- Front corner upright of a four-level shelf rack that a driverless vehicle carries.
- Datum: underside of the rack's lowest rails, z 0. Nothing but a 3 mm end cap may hang below it: the vehicle's scanner looks out there.
- Rails, 40 mm square with an M8 thread in each end, meet two adjoining faces at z 20, 338, 723 and 1,108.
- A 20 mm bar with M6 end threads meets the rear face at z 1,217.
- Rack top at z 1,230, including a 3 mm cap.
- Mesh panels of 4 mm wire fill the side; their wires reach 11.5 mm into the post.
- Load: up to 1 kN downward.
- Dealers must be able to loosen and tighten every rail with a hexagon key while the rack stands.
- 400 a year.

Slotted 40 × 40 profile answers most of this list as it comes from the mill. The heads of the rails' end screws sit under the slot's lips, and the mesh wires stand in the same 13 mm deep slot. Nothing is welded, and the face matches the rails.

The post is cut to 1,227 mm, from the lowest rail's underside to the cap. 1 kN on about 560 mm² is under 2 MPa, so the joints set the section, not the load.

Once a rail is in place its screw head is hidden in the slot. So 6.5 mm holes go through the post on each screw's axis, four one way and five the other, and a hexagon key reaches every head from outside. Neither end needs a thread, since no member is screwed on there. The work is a saw cut and nine drilled holes.

The model, in FreeCAD:

```python
"""Nose post."""

import FreeCAD as App
import Part
from FreeCAD import Vector

PROFILE = 40
SLOT_W, LIP_T, CORE_HOLE = 8.2, 2.5, 6.8
KEY_HOLE = 6.5
SLOT_DEPTH, BAR = 13, 20
RACK_TOP = 1640
RACK_UNDER = 410
LEVELS = (RACK_UNDER + PROFILE, 768, 1153, 1538)
CAP_T = 3
X, Y, Z = Vector(1, 0, 0), Vector(0, 1, 0), Vector(0, 0, 1)


def holes(shape, places, axis, diameter, depth):
    return shape.cut([Part.makeCylinder(diameter / 2, 2 * depth, place - axis * depth, axis) for place in places])


def mirrored(points):
    """A whole outline from its right half."""
    return [*points, *[(-x, y) for x, y in reversed(points)]]


def profile(length):
    """A length of slotted aluminium profile: 40 x 40 with slot 8."""
    half = PROFILE / 2
    body = Part.makeBox(PROFILE, PROFILE, length, Vector(-half, -half, 0))
    body = body.makeFillet(PROFILE / 16, [e for e in body.Edges if e.BoundBox.ZLength > length / 2])

    slot = [(SLOT_W / 2, half + 1), (SLOT_W / 2, half - LIP_T), (11, half - LIP_T), (11, 12.5), (5.5, half - SLOT_DEPTH)]
    points = [Vector(x, y, 0) for x, y in mirrored(slot)]
    slot_solid = Part.Face(Part.makePolygon(points + points[:1])).extrude(Z * length)
    cuts = [slot_solid.rotated(Vector(0, 0, 0), Z, angle) for angle in (0, 90, 180, 270)]

    cuts.append(Part.makeCylinder(CORE_HOLE / 2, length))
    for x in (-15.5, 15.5):
        for y in (-15.5, 15.5):
            cuts.append(Part.makeBox(5.4, 5.4, length, Vector(x - 2.7, y - 2.7, 0)))
    return body.cut(cuts)


def rack_member(length, key_holes_x=(), key_holes_y=()):
    """A length of profile along z. A hexagon key reaches the screws in its slots through the key holes."""
    member = profile(length)
    for axis, heights in ((X, key_holes_x), (Y, key_holes_y)):
        if heights:
            member = holes(member, [Vector(0, 0, z) for z in heights], axis, KEY_HOLE, PROFILE)
    return member


RAIL_ZS = [z - PROFILE / 2 for z in LEVELS]
BAR_Z = RACK_TOP - CAP_T - BAR / 2
NOSE_POST = (RACK_TOP - CAP_T - RACK_UNDER, [z - RACK_UNDER for z in RAIL_ZS], [z - RACK_UNDER for z in (*RAIL_ZS, BAR_Z)])

result = rack_member(*NOSE_POST)
Part.show(result)
```
